Where a coil turns round the end of its stator tooth, something has to keep the wire off the iron's edge and hold the turns in place. That is this part: two to a tooth, 24 to a motor, 120,000 a year.

From the motor's axis, the tooth's end runs from x = 55.5 to 72.5 and is 15 wide; z = 0 is the end of the stack. Slot liners of 0.25 film line the tooth's flanks and stand out 2.5 past the stack. They should locate your part.

The wire is 1.7 mm, 41 turns, wound under tension. Its head builds up 7.5 at the bore side and 10.5 at the yoke side. Teeth stand every 30°, and the rotor needs everything inside radius 53 free. On the rear end a ring-shaped wiring tray rests on your parts.

The winding reaches 127 °C, trips at 145, and is varnished in an oven.

The wire needs a rounded saddle and a wall at either side. The saddle is 15 wide, like the tooth, and 2.5 thick, so it ends level with the liners. Its two upper edges are rounded to 1.8 mm, about the wire's own diameter, which spares the enamel.

Two lips, 1.5 thick, hold the head. Both are 13.5 high: the head at the yoke reaches 2.5 + 10.5 = 13, so the wiring tray rests on plastic and not on wire. The inner lip is 23 wide and the outer 33, as the space between teeth widens outward. The outer lip's corners lie under 13° from the tooth's middle, so neighbours don't meet. The liners' ends fit between the lips and locate the piece.

PPS with 40% glass stays stiff through the oven and at the trip temperature. At 120,000 a year it is moulded, with 0.7° of draft on the lips.

The model, in build123d:

```python
"""Bobbin. A saddle on the end of the tooth that lies along x; two lips keep the coil's head."""

from build123d import *

TOOTH_W = 15
SHOE_BACK = 55.5
SLOT_FLOOR = 72.5
BOBBIN_T = 2.5
BOBBIN_H = 13.5
BOBBIN_WALL = 1.5
BOBBIN_LIPS = (23, 33)
ON_BASE = (Align.CENTER, Align.CENTER, Align.MIN)


def drafted(sketch, amount, angle):
    """A prism whose walls lean in by that angle as they leave the sketch, or out if it is negative."""
    base = sketch.face()
    way = base.normal_at() * (1 if amount > 0 else -1)
    with BuildPart() as prism:
        extrude(base, amount)
        walls = [face for face in prism.faces() if abs(face.normal_at().dot(way)) < 0.01]
        draft(walls, Plane(base.center(), z_dir=way), angle)
    return prism.part


with BuildPart() as bobbin:
    with Locations(((SHOE_BACK + SLOT_FLOOR) / 2, 0)):
        Box(SLOT_FLOOR - SHOE_BACK + BOBBIN_WALL, TOOTH_W, BOBBIN_T, align=ON_BASE)
    fillet(bobbin.edges().filter_by(Axis.X).group_by(Axis.Z)[-1], 1.8)
    for x, width in zip((SHOE_BACK - BOBBIN_WALL / 2, SLOT_FLOOR + BOBBIN_WALL / 2), BOBBIN_LIPS):
        with BuildSketch(mode=Mode.PRIVATE) as lip:
            with Locations((x, 0)):
                RectangleRounded(BOBBIN_WALL, width, 0.5)
        add(drafted(lip.sketch, BOBBIN_H, 0.7))

result = bobbin.part
```
